Design the frame half of the folding joint for a drone's right rear arm, with x outward along the arm from the centre of the joint face, z along the upright pivot and y toward that pivot. The frame's end face crosses the arm's axis at x = -68, its normal swung 37° toward the pivot and the pivot's top leaning 5° about the arm toward -y, with M6 threads 42 mm to one side and 14 mm to the pivot's side, 40 above and 36 below, and 8 mm hollow dowels that stand out 4 mm round the upper two; the arm brings a 57 mm round end with a 46 mm cable way, and a knuckle 40.9 mm high on an M10 bolt at y = 42, with a flat outer flank 13.5 mm from the bolt's axis. A 12 mm barrel, 22 mm long, at (-11, -42) lets an M5 latch screw pull 1.8 kN and swing 22.5° between stops, the arm must stop at 127° when folded, and it lifts 390 N at x = 742; 20,000 a year, outdoors.

Two skewed directions, a hollow middle and 20,000 pieces a year point to a die casting in A380. The ears are then milled, the flange is drilled and the pin holes are reamed in line.

The arm puts 390 x 0.742 = 289 N m into the joint. If the pivot took it all, ears with centres 49.2 mm apart would each see 5.9 kN. At 8.2 mm thick they bear it at 72 MPa on the bolt. They stand 41.0 mm apart, which leaves the knuckle 0.1 mm.

A round stub, 55 mm across with a 4.5 mm wall, meets the arm's face and lets the cables through. Gussets tie it to a 6.8 mm flange, which has seats for 8 mm dowels. The corner of the box beside the stub is placed so that the folded arm's knuckle lands on it at 127°.

Two 5.5 mm lugs, 9 mm apart, hold the latch barrel with the screw between them. Holes for two 3 mm pins set the ends of its swing.

The model, in CadQuery:

```python
"""Rear bracket."""

import cadquery as cq
from math import cos, radians, sin, tan

DRAFT, LEAD_IN = 1, 0.5
PORT_ALONG = (-42, 14)
PORT_Z = 36
PORTS = (PORT_Z + 4, -PORT_Z)
HEADING, FOLD, LEAN = -37, 127, 5
DOWEL_D = 8
DOWEL_DEEP = 4.2
HINGE_OUT = 68
PIVOT_Y = 42
STUB_D, STUB_BORE, FLANGE_T, GUSSET_Y, GUSSET_T = 55, 46, 6.8, -5, 5
KNUCKLE_R = 13.5
EAR_R = 17
EAR_L = 31
EAR_IN = 20.5
EAR_OUT = 28.7
EAR_CUTTER = 8
PIVOT_D = 10
LATCH_Y = -42
BARREL_X = -11
BARREL_D = 12
LATCH_SCREW_D = 5
LATCH_SWING = 22.5
LUG_IN = 4.5
LUG_T = 5.5
STOP_PIN_D = 3
STOP_PIN_BEHIND = 9
SIDES = (1, -1)
UP, DOWN = (0, 0, 1), (0, 0, -1)
FOLD_STOP = (KNUCKLE_R - EAR_R * cos(radians(FOLD))) / sin(radians(FOLD))


def slope(angle):
    return tan(radians(angle))


def pad(y, z, depth, width, radius, x0, x1, draft):
    """A block along x with round corners, depth (y) by width (z) at x0, that narrows toward x1."""
    ends = []
    for x, inset in ((x0, 0), (x1, abs(x1 - x0) * slope(draft))):
        section = cq.Sketch().rect(depth - 2 * inset, width - 2 * inset)
        if radius:
            section = section.vertices().fillet(radius - inset)
        ends.append(section.moved(cq.Location((y, z, x))))
    return cq.Workplane("YZ").placeSketch(*ends).loft(ruled=True)


def bore(at, along, d, depth, lead=0):
    """A drill's cut; depth is to the full diameter's end."""
    r = d / 2
    mouth = [(r + lead + 0.5, -0.5), (r, lead)] if lead else [(r, -0.5)]
    profile = [(0, -0.5), *mouth, (r, depth), (0, depth + r / slope(59))]
    tool = cq.Workplane("XZ").polyline(profile).close().revolve(360, (0, 0, 0), (0, 1, 0))
    return tool.val().moved(cq.Plane(at, normal=along).location)


def bracket_body(inset):
    """The stub, and beside it the box whose corner stops the folded arm; inset, the room inside both."""
    width, back = PIVOT_Y + EAR_R - inset, -125
    r = STUB_D / 2 - inset
    stub = (
        cq.Workplane("XY")
        .polyline([(0, 0), (0, -r), (back, -r + back * slope(DRAFT)), (back, 0)])
        .close()
        .revolve(360, (0, 0, 0), (1, 0, 0))
    )
    box = pad(width / 2, 0, width, 2 * (EAR_OUT + 0.85 - inset), 0.8 * inset, -FOLD_STOP - inset, back, -DRAFT)
    return stub.union(box)


# The bracket's face on the frame: x along the frame's end, z out of it
nx, ny = cos(radians(abs(HEADING))), sin(radians(abs(HEADING)))
lean_cos, lean_sin = cos(radians(LEAN)), sin(radians(LEAN))
face = cq.Plane(
    (-HINGE_OUT, 0, 0),
    xDir=(-ny, nx * lean_cos, -nx * lean_sin),
    normal=(nx, ny * lean_cos, -ny * lean_sin),
)

# The flange
outline = [(-56, 17), (-48, 43), (24, 43), (82, 35)]
corners = [(u, port - s * (z - PORT_Z), 0) for s, port in zip(SIDES, PORTS[::-1]) for u, z in outline[::s]]
foot = cq.Wire.makePolygon([cq.Vector(*p) for p in corners], close=True)
foot = foot.fillet2D(6, foot.Vertices())
top = foot.offset2D(-0.15)[0].moved(cq.Location((-FLANGE_T * ny / nx, 0, FLANGE_T)))
flange = cq.Workplane(obj=cq.Solid.makeLoft([foot, top]).moved(face.location))

# The pivot's ears, the latch's lugs and the stub's gussets
eye_r = EAR_R - 0.7
ear = (
    cq.Workplane("XY")
    .moveTo(0, PIVOT_Y - eye_r)
    .threePointArc((eye_r, PIVOT_Y), (0, PIVOT_Y + eye_r))
    .lineTo(-EAR_L, PIVOT_Y + EAR_R - 0.2)
    .lineTo(-EAR_L, PIVOT_Y - EAR_R + 0.2)
    .close()
    .extrude(EAR_OUT + 4)
    .intersect(
        cq.Workplane("XZ")
        .polyline([(EAR_R, EAR_IN - 0.15), (EAR_R, EAR_OUT + 0.1), (-EAR_L, EAR_OUT + 0.55), (-EAR_L, EAR_IN - 0.6)])
        .close()
        .extrude(-70)
    )
)
lug = pad(LATCH_Y + 5, LUG_IN + LUG_T / 2, 30, LUG_T, 0, -0.5, -60, -0.7)
gusset = (
    cq.Workplane("XZ", origin=(0, GUSSET_Y, 0))
    .polyline([(-12, 26), (-80, 26), (-80, 42), (-54, 42)])
    .close()
    .extrude(GUSSET_T, both=True)
    .intersect(pad(GUSSET_Y, 0, GUSSET_T - 1, 100, 0, -10, -80, -0.7))
)
fittings = ear.union(lug).union(gusset).mirror("XY", union=True)

# The casting, cut off at the frame and hollowed
bracket = (
    flange.union(bracket_body(0))
    .union(fittings)
    .intersect(cq.Workplane(face).rect(500, 500).extrude(300))
    .cut(bracket_body((STUB_D - STUB_BORE) / 2))
)
for s in SIDES:
    bracket = bracket.cut(pad(PIVOT_Y - 1, s * (EAR_IN + 3), 21, 3.4, 1, -FOLD_STOP - 6, 8 - FOLD_STOP, DRAFT))

# The ears' milled faces
EAR_CUTS = [(y, s * z) for s in SIDES for y, z in ((27.5, EAR_IN - EAR_CUTTER / 2), (26, EAR_OUT + EAR_CUTTER / 2))]
bracket = bracket.cut(
    cq.Workplane("YZ", origin=(-EAR_R, 0, 0))
    .pushPoints([(y + 30, z) for y, z in EAR_CUTS])
    .slot2D(60 + EAR_CUTTER, EAR_CUTTER)
    .extrude(2 * EAR_R)
)

# The holes: frame screws and dowels, pivot, stop pins and latch barrel
lug_out = LUG_IN + LUG_T
holes = []
for u in PORT_ALONG:
    for z in PORTS:
        at = face.toWorldCoords((u, z, 0))
        holes.append(bore(at, face.zDir, 6.6, FLANGE_T + 0.5))
        holes.append(bore(at, face.zDir, DOWEL_D + 0.03, DOWEL_DEEP, LEAD_IN))
holes.append(bore((0, PIVOT_Y, EAR_OUT), DOWN, PIVOT_D + 0.03, 2 * EAR_OUT + 3, LEAD_IN))
holes.append(bore((0, PIVOT_Y, -EAR_OUT), UP, PIVOT_D, 1, LEAD_IN))
for swing, side in zip((LATCH_SWING, 0), SIDES):
    pin = (
        cq.Location((BARREL_X, LATCH_Y, 0))
        * cq.Location((0, 0, 0), (0, 0, 1), -swing)
        * cq.Location((-STOP_PIN_BEHIND, side * (LATCH_SCREW_D + STOP_PIN_D + 0.1) / 2, lug_out))
    )
    holes.append(bore(pin.toTuple()[0], DOWN, STOP_PIN_D - 0.02, 2 * lug_out + 3))
holes.append(bore((BARREL_X, LATCH_Y, lug_out), DOWN, BARREL_D, 2 * lug_out + 3, LEAD_IN))

for hole in holes:
    bracket = bracket.cut(cq.Workplane(obj=hole))

result = bracket
```
